- Drives the main shaft of a hand-cranked pipe tool: 100 N·m at this shaft, slow, greased at assembly.
- Mates with a 13-tooth pinion of module 2, 20°, profile shift +0.3, at 70 mm centres.
- Datum: the front face of the gear's place on the shaft, a 42 mm collar; distances run rearward from it.
- The pinion's teeth run from −0.5 to 16.5 mm.
- Shaft: 30.01 mm, with an R2 fillet at the collar. A circlip closes the place at 25.9 mm.
- Key: 6.35 mm wide, its top 17.9 mm from the axis.
- Case: 61 mm radius at the teeth, with a floor at 18.5 mm; an opening, 55 mm at its narrowest, goes on to the circlip.
- The tool is carried by hand, so grams count. 1,000 a year.

Centres of 70 mm at module 2 make 70 teeth in all, so this gear has 57. It takes a shift of −0.3 to match the pinion's +0.3. The teeth carry 100 N·m / 57 mm = 1.75 kN. C45 is enough: turned from bar, hobbed, broached for the key, and hardened.

The teeth are 15.5 mm wide and stay inside the pinion's length, so they bear fully even when the pinion floats a little. A 45 mm hub carries on rearward to the circlip and fills the 25.9 mm place, so the gear needs no spacer, and it passes the 55 mm opening.

The bore is 30.02 mm, a close sliding fit on the shaft. Its front edge has a 2.5 mm chamfer; without it the gear would ride on the R2 fillet and never reach the collar.

Six 18 mm holes and a 3 mm recess in the front face take off about 0.29 kg.

The model, in CadQuery:

```python
"""Gear. z runs forward along the shaft; the brief's datum, the collar's face, lies at z = -12.5."""

import cadquery as cq
from math import acos, cos, degrees, pi, radians, sin, tan

MODULE = 2
GEAR_TEETH = 57
SHIFT = 0.3
BACKLASH = 0.15
GEAR_X0, GEAR_X1, GEAR_HUB_D, GEAR_RIM_D, GEAR_RECESS, RECESS_R = -28, -12.5, 45, 98, 3, 2.3
GEAR_HOLES, GEAR_HOLE_D, GEAR_HOLE_R = 6, 18, 36
KEYWAY_W = 6.4
KEYWAY_TO = 18
GEAR_BORE = 30.02
BALL_X1 = -40
JOURNAL_R = 2
GEAR_CHAMFER = JOURNAL_R + 0.5
RING_GROOVE_W = 1.6
GEAR_HUB_X = BALL_X1 + RING_GROOVE_W


def polar(r, angle):
    return cq.Vector(r * cos(radians(angle)), r * sin(radians(angle)), 0)


def teeth(count, shift):
    """An involute spur gear's outline, with a tooth on +x."""
    pitch, angle = MODULE * count / 2, radians(20)
    base, root, tip = pitch * cos(angle), pitch + MODULE * (shift - 1.25), tip_d(count, shift) / 2
    half = (MODULE * (pi / 2 + 2 * shift * tan(angle)) - BACKLASH) / (2 * pitch) + tan(angle) - angle
    start = max(base, root + 0.3 * MODULE)
    radii = [start + (tip - start) * (k / 5) ** 1.5 for k in range(6)]
    flank = [(r, degrees(half - tan(acos(base / r)) + acos(base / r))) for r in radii]
    foot = flank[0][1] + degrees(0.25 * MODULE / root)
    rising, falling = [cq.Edge.makeSpline([polar(r, side * t) for r, t in flank]) for side in (-1, 1)]
    tooth = [
        cq.Edge.makeTangentArc(rising.startPoint(), rising.tangentAt(0) * -1, polar(root, -foot)),
        rising,
        cq.Edge.makeThreePointArc(rising.endPoint(), polar(tip, 0), falling.endPoint()),
        falling,
        cq.Edge.makeTangentArc(falling.startPoint(), falling.tangentAt(0) * -1, polar(root, foot)),
        cq.Edge.makeLine(polar(root, foot), polar(root, 360 / count - foot)),
    ]
    turns = [cq.Location((0, 0, 0), (0, 0, 1), 360 * k / count) for k in range(count)]
    return cq.Wire.assembleEdges([edge.moved(turn) for turn in turns for edge in tooth])


def tip_d(count, shift):
    return MODULE * (count + 2 + 2 * shift)


hub = (
    cq.Workplane("XY", origin=(0, 0, GEAR_HUB_X))
    .circle(GEAR_HUB_D / 2)
    .extrude(GEAR_X0 - GEAR_HUB_X)
    .faces("<Z").edges().chamfer(1)
)

recess = (
    cq.Workplane("XY", origin=(0, 0, GEAR_X1))
    .circle(GEAR_RIM_D / 2)
    .circle(GEAR_HUB_D / 2)
    .extrude(-GEAR_RECESS)
    .faces("<Z").edges().fillet(RECESS_R)
)

gear = (
    cq.Workplane("XY")
    .newObject([teeth(GEAR_TEETH, -SHIFT)])
    .toPending()
    .extrude(GEAR_X1 - GEAR_X0)
    .translate((0, 0, GEAR_X0))
    .union(hub)
    .cut(recess)
)

gear = (
    gear.faces(">Z").workplane(origin=(0, 0, GEAR_X1))
    .cskHole(GEAR_BORE, GEAR_BORE + 2 * GEAR_CHAMFER, 90)
    .polarArray(GEAR_HOLE_R, 180 / GEAR_HOLES, 360, GEAR_HOLES)
    .hole(GEAR_HOLE_D)
    .moveTo(KEYWAY_TO / 2, 0)
    .rect(KEYWAY_TO, KEYWAY_W)
    .cutBlind(GEAR_HUB_X - GEAR_X1)
)

result = gear
```
